A truck's steering head has two hand loops and is closed by two shells over a 6 mm steel core. This is the shell on the load's side; it also carries the controls.

Datum: parting plane, the core's middle; x across; s along the arm from its hinge.

- Core screws, 3.9 mm tapping, entering from this side: (±150, 292), (±189, 383).
- The arm's 65 mm tube enters at s = 180.
- Keypad: body 69 x 99 centred at s = 335; 2.9 mm screws at (±25, 279) and (±25, 391).
- Throttle: seat 30 above the parting plane, 2.9 mm screws at (±38, 409). Thumb wheels, 36 across and 18 wide, at x = ±92, s = 418.
- A switch neck, 36 x 20, leaves at the far end, s = 452.
- Hands pull with 400 N; the core carries it.
- Loops must suit gloved hands.
- 150 a year.

Controls, core and tube all locate in this shell, so it needs bosses and notches inside a surface that is pleasant to hold. Formed sheet has no bosses. I mould it in PC-ABS with 3 mm walls, and accept a tool for 150 a year.

The shell is 41 mm deep in the middle, for tube and keypad, and falls across the loops to 20, which it reaches at x = 134. From there out it makes a 40 mm grip with its mate, with rounded edges; further in the grip is thicker, 60 mm at the thumb wheels. Sides and loop openings have 2 degrees of draft.

Four bosses reach down to the core's face, 3 mm from the parting plane. The screws clamp the core between them and the other shell, so a pull goes into steel. Their 4.2 mm holes clear the thread, which bites in the mate. On the plain face the screws' heads would stand about 3 mm proud, two of them on the grips, under the hands. So each sits in a well from outside, 9 mm across and 3.5 deep, and the boss is 14 mm wide until 3 mm below the well's floor. The screws reach 3.5 mm deeper for it, and the mate's holes have room for that.

Keypad screws enter short bosses from outside; the throttle hangs on two longer ones at its 30 mm seat. Half-notches on the rim let out tube, thumb wheels and switch neck.

CAD program (CadQuery, mm):

```python
"""Back shell."""

import math
import cadquery as cq

SIDES = (-1, 1)
ARM_D = 65
HEAD_OUTLINE = ((43, 180, 15), (44, 212, 24), (172, 266, 50), (222, 400, 34), (72, 432, 40), (52, 452, 20))  # right half: across, from the pivot, radius
GRIP_WINDOW = ((66, 340, 22), (158, 334, 24), (178, 376, 16), (68, 396, 22))
HEAD_HALF = 41  # half the depth in the middle
GRIP_HALF = 20
HEAD_CROWN = (62, 118)  # where the one runs into the other
HEAD_EDGE_R = 11
HEAD_WALL = 3
HEAD_DRAFT = 2
KEYPAD = (70, 100, 335)  # window and its middle
CORE_T = 6
SHELL_SCREWS = [(s * x, y) for s in SIDES for x, y in ((150, 292), (189, 383))]
SCREW_WELL = (9, 3.5, 14)  # sinks each core screw's head: width, depth, and the boss round it
THROTTLE = (36, 18, 92)  # each wheel's diameter, width and place
THROTTLE_S = 418
THROTTLE_SEAT = 30
BELLY_NECK = (36, 20)


def cos(a):
    return math.cos(math.radians(a))


def tan(a):
    return math.tan(math.radians(a))


def grid(a, b, u=0, v=0):
    """The four corners of a hole pattern about (u, v)."""
    return [(u + i * a / 2, v + j * b / 2) for i in SIDES for j in SIDES]


def both(half):
    """A symmetric outline from its right half."""
    return [*half, *((-p[0], *p[1:]) for p in reversed(half) if p[0])]


def corners(points, closed=True):
    """Each corner (u, v[, radius]) with the ways in and out."""
    for k, p in enumerate(points):
        here = cq.Vector(*p[:2])
        come = here - cq.Vector(*points[k - 1][:2])
        go = cq.Vector(*points[(k + 1) % len(points)][:2]) - here
        if not closed and k in (0, len(points) - 1):
            come = go = come if k else go
        yield here, come.normalized(), go.normalized(), p[2] if len(p) > 2 else 0


def inset(points, by, closed=True):
    """The same outline moved to its left: inward, if it runs anticlockwise."""
    moved = []
    for here, come, go, r in corners(points, closed):
        p = here + cq.Vector(0, 0, 1).cross(come + go) * (by / (1 + come.dot(go)))
        moved.append((p.x, p.y, r and r - math.copysign(1, come.cross(go).z) * by))
    return moved


def slab(points, low, high, plane="XY", taper=0):
    """Extrudes an outline, each corner rounded by its radius, between two offsets of a plane."""
    outline = cq.Workplane(plane).workplane(offset=low)
    for k, (here, come, go, r) in enumerate(corners(points)):
        turn = math.degrees(come.getAngle(go)) / 2
        start = here - come * (r * tan(turn))
        outline = outline.lineTo(start.x, start.y) if k else outline.moveTo(start.x, start.y)
        if r:
            middle = here + (go - come).normalized() * (r * (1 / cos(turn) - 1))
            end = here + go * (r * tan(turn))
            outline = outline.threePointArc((middle.x, middle.y), (end.x, end.y))
    return outline.close().extrude(high - low, taper=taper)


def cones(places, r_low, r_high, low, high):
    """Upright cones at places, between two heights."""
    cone = cq.Solid.makeCone(r_low, r_high, high - low)
    return cq.Workplane("XY", origin=(0, 0, low)).pushPoints(places).eachpoint(lambda loc: cone.moved(loc), True)


def bosses(d, places, low, high):
    """Drafted bosses that hang from a shell's crown."""
    return cones(places, d / 2, d / 2 + (high - low) * tan(1), low, high)


def cored(d, places, low, high):
    """Holes that widen toward the core."""
    return cones(places, d / 2 + (high - low) * tan(0.6), d / 2, low, high)


KEYPAD_SCREWS = grid(KEYPAD[0] - 20, KEYPAD[1] + 12, 0, KEYPAD[2])
THROTTLE_SCREWS = [(s * 38, THROTTLE_S - 9) for s in SIDES]
HEAD_TOP = HEAD_OUTLINE[-1][1]


def head_form(wall):
    """Half the head as a solid, so far inside its outer face."""
    by = wall / cos(HEAD_DRAFT)
    crown = inset(both([(250, GRIP_HALF), (HEAD_CROWN[1], GRIP_HALF, 90), (HEAD_CROWN[0], HEAD_HALF, 90)]), wall, False)
    form = slab(inset(both(HEAD_OUTLINE), by), 0, HEAD_HALF + 1, taper=HEAD_DRAFT)
    for window in (GRIP_WINDOW, [(-x, s, r) for x, s, r in reversed(GRIP_WINDOW)]):
        form = form.cut(slab(inset(window, -by), 0, HEAD_HALF + 1, taper=-HEAD_DRAFT))
    form = form.intersect(slab([*crown, (-250, -1), (250, -1)], -500, 0, "XZ"))
    tops = [f for f in form.faces().vals() if f.normalAt().z > 0.5]
    edges = [e for f in tops for e in f.Edges()]
    rim = [e for e in edges if sum(e.isSame(other) for other in edges) == 1]
    return form.newObject(rim).fillet(HEAD_EDGE_R - wall)


width, high, middle = KEYPAD
well, deep, around = SCREW_WELL
seat = GRIP_HALF - deep  # the well's floor

# notches for tube, throttle wheels and belly switch, and the bosses that clamp the core
shell = (
    head_form(0)
    .cut(head_form(HEAD_WALL))
    .union(bosses(8, SHELL_SCREWS, CORE_T / 2, GRIP_HALF - 2))
    .cut(cq.Workplane("XZ").circle((ARM_D + 0.4) / 2).extrude(-HEAD_OUTLINE[0][1] - 15))
)
for s in SIDES:
    notch = both([(THROTTLE[1] / 2 + 1.5, -1), (THROTTLE[1] / 2 + 0.7, THROTTLE[0] / 2 + 0.5, 1)])
    shell = shell.cut(slab([(s * THROTTLE[2] + x, *rest) for x, *rest in notch], -HEAD_TOP, 6 - THROTTLE_S, "XZ"))
neck = both([(BELLY_NECK[0] / 2 + 0.7, -1), (BELLY_NECK[0] / 2 + 0.2, BELLY_NECK[1] / 2 + 0.2, 2)])
shell = shell.cut(slab(neck, -HEAD_TOP - 1, 10 - HEAD_TOP, "XZ"))

keypad_window = (
    cq.Workplane("XY", origin=(0, middle, HEAD_HALF - HEAD_WALL - 1))
    .rect(width, high)
    .extrude(HEAD_WALL + 1)
    .edges("|Z")
    .fillet(6)
)
shell = (
    shell.union(bosses(6, KEYPAD_SCREWS, HEAD_HALF - 8, HEAD_HALF - 2))
    .union(bosses(5.8, THROTTLE_SCREWS, THROTTLE_SEAT, HEAD_HALF - 2))
    .union(bosses(around, SHELL_SCREWS, seat - HEAD_WALL, GRIP_HALF - 2))
    .cut(keypad_window)
    .cut(cored(2.4, KEYPAD_SCREWS, HEAD_HALF - 8, HEAD_HALF))
    .cut(cored(2.4, THROTTLE_SCREWS, THROTTLE_SEAT, HEAD_HALF - HEAD_WALL))
    .cut(cored(4.2, SHELL_SCREWS, CORE_T / 2, GRIP_HALF))
    .cut(cones(SHELL_SCREWS, well / 2, well / 2 + (deep + 1) * tan(1), seat, GRIP_HALF + 1))  # the wells widen outward
)

result = shell
```
